- Carries a motor's rotor and drives a strain wave gear at 3,000 rpm and 0.8 N m; a brake hub sits on its other end.
- A 10 mm cable tube, which turns only as fast as the joint, runs through its middle and must not touch.
- Positions from the gear end:
  - 13 mm seal, lip at about 4.5 mm
  - wave generator, 14 mm bore with a flat 6.6 mm from the axis, from 8.8 to 15.8 mm
  - 15 mm seal, from 17 to 20 mm
  - 15 x 24 x 5 bearings, from 21.3 and from 58.3 mm
  - rotor, 22 mm bore, 25 mm long, from 28.3 mm, bonded
  - brake hub, 14 mm bore, from 63.3 to 75.3 mm, pressed on
- Grease on the gear side, dry on the motor side.
- 3,000 a year.

Everything here is round and on one axis, so the shaft is turned from C45 and only the gear's flat is milled. The bore is 11 mm, which leaves 0.5 mm round the cable tube.

Torque hardly matters: at the 14 mm seat, 800 x 7 / 2,330 = 2.4 MPa. The seals matter more. C45 can be induction hardened, so the nose that both lips rub on is hardened and ground.

Diameters step up from each end to the rotor, so each part slides over smaller seats before it reaches its own. The 14 mm seats are 0.03 mm oversize for a press fit. A collar of 24.4 mm stops the rotor, and 17.6 mm shoulders stop the bearings' inner rings. The rear journal ends 0.2 mm inside its bearing, so the brake hub bears on the inner ring and clamps it.

CAD program (OpenSCAD, mm):

```openscad
// Large motor shaft. Its gear end is at Z = -39.3, and +Z points to the brake hub.

$fn = 96;
eps = 0.01;

PRESS = 0.015;
BOND = 0.025;
LEAD = 0.4;  // lead-in chamfers
JOURNAL_R = 7.5;
SEAT_R = 7;
SNOUT_R = 6.5;
SHAFT_BORE_R = 5.5;
SHAFT_FLAT = 6.6;
BEARING_WIDTH = 5;
STEADY_WIDTH = 4;
SEAL_WIDTH = 3;
PLATE_NOSE = 1;
WAVE_GAP = 1;
MOUTH_GAP = 1;
RING_GROOVE = 0.7;
HUB_LENGTH = 10.8;
CODE_WIDTH = 3;

// Z runs from the output to the cap, with 0 where the branch (+X) leaves.
out = 65;
rim = 5;
// the catalogue's cup-type strain wave set (CSG-20-2A)
gear_length = 29;
spline = 7.5;
boss = 3;
// output bearing, clamp ring and motor
race = 10;
clamp = 7;
stator = 31;
stator_gap = -1;
stack = 25;
rotor_bore = 11;

z_race = -out + rim;
z_cup = z_race + race;
z_clamp = z_cup + boss;
z_snout = z_clamp + clamp;
z_gear = z_cup + gear_length;
z_spline = z_gear - spline;
z_bearing = z_gear - PLATE_NOSE + SEAL_WIDTH + WAVE_GAP;
z_stator = z_bearing + BEARING_WIDTH + stator_gap;
z_stack = z_stator + (stator - stack) / 2;
z_wall = z_stator + stator + 1;
z_rear = z_wall + 1;
z_ring = z_rear + BEARING_WIDTH;
z_end = z_ring + RING_GROOVE + 1;
z_hub = z_end + 0.5;

GROUND_SEAT = SEAT_R + PRESS;
GROUND_JOURNAL = JOURNAL_R + 0.003;  // the journals are k5
JOURNAL_SHORT = 0.2;  // the rear journal ends inside its bearing, so the hub meets the inner ring

// The snout that runs in the clamp ring's seal, the wave generator's face and shoulder, and the tail.
tip = z_snout + 0.7;
nose = z_spline - 2;
cam = z_gear - MOUTH_GAP - 1.5;
tail = z_hub + HUB_LENGTH + CODE_WIDTH - STEADY_WIDTH - 0.5;

module motor_shaft_section() {
    snout = SNOUT_R;
    seat = GROUND_SEAT;
    journal = GROUND_JOURNAL;
    shoulder = JOURNAL_R + 1.3;
    rotor = rotor_bore - BOND;
    first = z_bearing + BEARING_WIDTH;
    last = z_ring - JOURNAL_SHORT;
    collar = rotor_bore + 1.2;
    step = z_wall - 1;
    fillet_r = 0.6;

    polygon(concat(
        [
            [SHAFT_BORE_R, tip],
            [snout - 0.5, tip], [snout, tip + 0.5],
            [snout, nose],
            [seat - 0.3, nose], [seat, nose + 0.3],
            [seat, cam],
            [journal - 0.2, cam], [journal, cam + 0.2],
            [journal, first],
            [shoulder, first], [shoulder, first + 1],
            [collar, first + 1], [collar, z_stack],
            [rotor, z_stack],
            [rotor, step - LEAD], [rotor - LEAD, step]
        ],
        // fillet at the foot of the rear shoulder
        [for (i = [0:12]) let (a = 270 - i * 90 / 12)
            [shoulder + fillet_r + fillet_r * cos(a), step + fillet_r + fillet_r * sin(a)]],
        [
            [shoulder, z_rear],
            [journal, z_rear],
            [journal, last - 0.2], [journal - 0.2, last],
            [seat, last],
            [seat, tail - 0.3], [seat - 0.3, tail],
            [SHAFT_BORE_R, tail]
        ]
    ));
}

difference() {
    rotate_extrude() motor_shaft_section();
    // the flat that drives the wave generator
    translate([SHAFT_FLAT, -6, cam])
        mirror([0, 0, 1])
            cube([4, 12, cam - nose + eps]);
}
```
